The user switches a small drone on by pressing its underside. This part passes the finger's push through the belly plate to a switch on the circuit board.

Heights in mm above the plate's inner face, on the button's axis:

- Plate: 1.0 thick, with a round hole of 4.4.
- Switch plunger: 1.5 diameter, tip at 0.8, travel 0.2. The switch's case begins at 1.2.
- The drone stands with the floor 2.0 below the plate's outer face. Standing there must not press the switch.
- The part is dropped into the plate from inside, before the plate is fitted, and must not fall out.
- It must be found by touch.
- The plate can sag by 0.15.
- Finger pressure only, indoors or in dry weather.
- 50,000 a year.

It is a stepped round pin, so it can go in at any angle. PA6 slides well in the plate's hole, and moulding makes it in one shot, parted at the flange.

The 5.1 mm flange is wider than the 4.4 mm hole, which traps the button once the plate is on. It is 0.65 mm thick and leaves 0.15 mm before the plunger, so the switch isn't held down at rest. A full press is 0.15 + 0.2 = 0.35 mm, or 0.5 mm with the plate sagging.

In the hole the body is 4.0 mm across, with 0.2 mm of clearance all round. Its face lies 0.1 mm inside the plate's surface. From it a 2.4 mm nub stands 0.8 mm proud of the plate, enough for a fingertip to find, and still 1.2 mm above the floor. The nub's end is bevelled.

The model, in OpenSCAD:

```openscad
// Power button. Built on the underside of its flange.

$fn = 96;

WALL = 1.0;
BELLY_Z = 2.0;
BUTTON_D = 4.0;
NUB_D = 2.4;
NUB_PROUD = 0.8;
BUTTON_FLANGE_D = 5.1;
BUTTON_PLAY = 0.15;
BOARD_Z = 5.4;
SWITCH_H = 1.6;

face = 0.1 - WALL;
tip = -WALL - NUB_PROUD;
back = BOARD_Z - SWITCH_H - BELLY_Z - WALL - BUTTON_PLAY;

// A round solid standing on the z axis, from rows of [diameter, z].
module turned(rows) {
    rotate_extrude()
        polygon([
            [0, rows[0][1]],
            for (row = rows) [row[0] / 2, row[1]],
            [0, rows[len(rows) - 1][1]]
        ]);
}

module button() {
    turned([
        [NUB_D - 0.6, tip],
        [NUB_D - 0.2, tip + 0.2],
        [NUB_D, face],
        [BUTTON_D - 0.3, face],
        [BUTTON_D - 0.03, face + 0.15],
        [BUTTON_D, 0],
        [BUTTON_FLANGE_D, 0],
        [BUTTON_FLANGE_D, back]
    ]);
}

button();
```
